- Upper arm of the fork that holds a robot's leg; it carries the gear that swings the leg.
- Datum: the gear's upright axis; x outward from the body; z = 0 on the top of the mount's nose.
- Gear: 86 mm pilot, 107 mm flange on top of the arm. Eight M5 screws on a 96 mm circle, the first 22.5 degrees from x, reach 9 mm past the flange.
- Mount: M8 threads at x = -69, y = ±8; 6 mm pins at x = -69, y = ±19, 9 mm proud. Its wall begins at x = -77.5.
- A round cover of 55.2 mm inner radius encloses the arm round the gear and is cut out 0.5 mm clear of the part that runs to the mount. It is held by two M3 screws that point at the axis along y, one from each side, at z = 5.
- Load: 5.3 kN toward the mount, 550 N upward, 150 N m peak about the axis.
- Outdoors, dusty. 30 a year.

This is a flat ring with a tail, so I mill it from 6061 plate. Ten millimetres of thickness gives the M5 screws their full 9 mm of thread, tapped straight through.

The ring's radius is 54 mm, just inside the cover. Round the 86 mm seat that leaves 11 mm, with the gear's threads in the middle of it. Straight flanks run from the ring to a tail 48 mm wide, so the 5.3 kN goes into the mount without a narrow neck.

If the two pins took everything, the swing's 150 N m over 38 mm and half of the 5.3 kN would put 6.6 kN on one of them. That is 122 MPa on 6 x 9 mm of plate, which 6061 bears. Two M8 screws clamp the tail. The cover's M3 threads go into the ring's edge on either side. The arm is tumbled and painted. The gear's seat, the face under its flange, the tail's underside, the faces under the M8 heads and all holes are masked: a coat 0.05 mm thick would take 0.1 mm from a bore, and the seat has only 0.03 mm of play and the pins less.

The part in FreeCAD (millimetres):

```python
"""Upper arm. z = 0 lies 12 mm below the top of the mount's nose, so the arm reaches from z = 12 to z = 22."""

import math
import FreeCAD as App
import Part
from FreeCAD import Vector

MOUNT_W = 48
MOUNT_FACE = -84
MOUNT_FILLET = 6.5
ARM_BOLT_X = -69
MOUNT_BOLT_Y = 8
MOUNT_DOWEL_Y = 19
DOWEL_D = 6
YAW_OUT, UPPER_ARM_T, UPPER_ARM_R = -4, 10, 54
PILOT_PLAY = 0.03
YAW_SHELL_SCREWS = (-90, 90)
GEAR_25 = {"nose": 86, "front": 26, "bolts": 8, "bolt": 5, "bolt_circle": 96}  # the catalogue interface of size 25
SLIP = 0.02
THREAD = {3: (0.5, 3.4), 4: (0.7, 4.5), 5: (0.8, 5.5), 6: (1, 6.6), 8: (1.25, 9), 10: (1.5, 11), 12: (1.75, 13.5)}
EDGE = 0.4
Z = Vector(0, 0, 1)


def polar(r, angle, z=0.0):
    return Vector(r * math.cos(math.radians(angle)), r * math.sin(math.radians(angle)), z)


def circle_of(d, count, z, first=0):
    return [polar(d / 2, first + 360 * k / count, z) for k in range(count)]


def rod(at, along, d, depth):
    """A drill of the given depth that starts 1 mm outside the surface."""
    return Part.makeCylinder(d / 2, depth + 1, at - along, along)


def clear(at, along, m, depth):
    return [rod(at, along, THREAD[m][1], depth)]


def tapped(at, along, m, thread, through=False):
    major = rod(at, along, m, thread)
    if through:
        return [major]
    pitch = THREAD[m][0]
    return [rod(at, along, round(m - pitch + 0.01, 1), thread + 2 * pitch), major]


def lead_in(at, along, d):
    return Part.makeCone(d / 2 + EDGE + 0.5, d / 2 - 0.5, EDGE + 1, at - along * 0.5, along)


def seat_bore(at, along, d, depth):
    return [rod(at, along, d, depth), lead_in(at, along, d)]


def belt(*circles):
    """The outline of a belt round circles (x, y, r), listed anticlockwise."""
    normals = [math.degrees(math.atan2(b[1] - a[1], b[0] - a[0]) - math.acos((a[2] - b[2]) / math.dist(a[:2], b[:2])))
               for a, b in zip(circles, circles[1:] + circles[:1])]

    def on(c, angle):
        return Vector(c[0], c[1], 0) + polar(c[2], angle)

    edges = []
    for k, c in enumerate(circles):
        before, after = normals[k - 1], normals[k]
        middle = before + (after - before) % 360 / 2
        edges.append(Part.Arc(on(c, before), on(c, middle), on(c, after)).toShape())
        edges.append(Part.LineSegment(on(c, after), on(circles[(k + 1) % len(circles)], after)).toShape())
    return Part.Face(Part.Wire(edges))


def gear_bolts(gear, z):
    return circle_of(gear["bolt_circle"], gear["bolts"], z, 180 / gear["bolts"])


UPPER_ARM_TOP = YAW_OUT + GEAR_25["front"]
NOSE_TOP = UPPER_ARM_TOP - UPPER_ARM_T
YAW_SCREW_Z = UPPER_ARM_TOP - UPPER_ARM_T / 2
ARM_BOLTS = [Vector(ARM_BOLT_X, y, UPPER_ARM_TOP) for y in (-MOUNT_BOLT_Y, MOUNT_BOLT_Y)]
ARM_DOWELS = [Vector(ARM_BOLT_X, y, UPPER_ARM_TOP) for y in (-MOUNT_DOWEL_Y, MOUNT_DOWEL_Y)]


def arm_outline(r):
    tail = MOUNT_FACE + MOUNT_FILLET + 4.5
    return belt((0, 0, r), (tail, MOUNT_W / 2 - 4, 4), (tail, 4 - MOUNT_W / 2, 4))


tools = seat_bore(Vector(0, 0, UPPER_ARM_TOP), -Z, GEAR_25["nose"] + PILOT_PLAY, UPPER_ARM_T)
for p in gear_bolts(GEAR_25, UPPER_ARM_TOP):
    tools += tapped(p, -Z, GEAR_25["bolt"], UPPER_ARM_T, True)
for p in ARM_BOLTS:
    tools += clear(p, -Z, 8, UPPER_ARM_T)
for p in ARM_DOWELS:
    tools += seat_bore(p, -Z, DOWEL_D + SLIP, UPPER_ARM_T)
for a in YAW_SHELL_SCREWS:
    tools += tapped(polar(UPPER_ARM_R, a, YAW_SCREW_Z), polar(-1, a), 3, 7)

arm = arm_outline(UPPER_ARM_R).translated(Z * NOSE_TOP).extrude(Z * UPPER_ARM_T)
for tool in tools:
    arm = arm.cut(tool)

result = arm
Part.show(result)
```
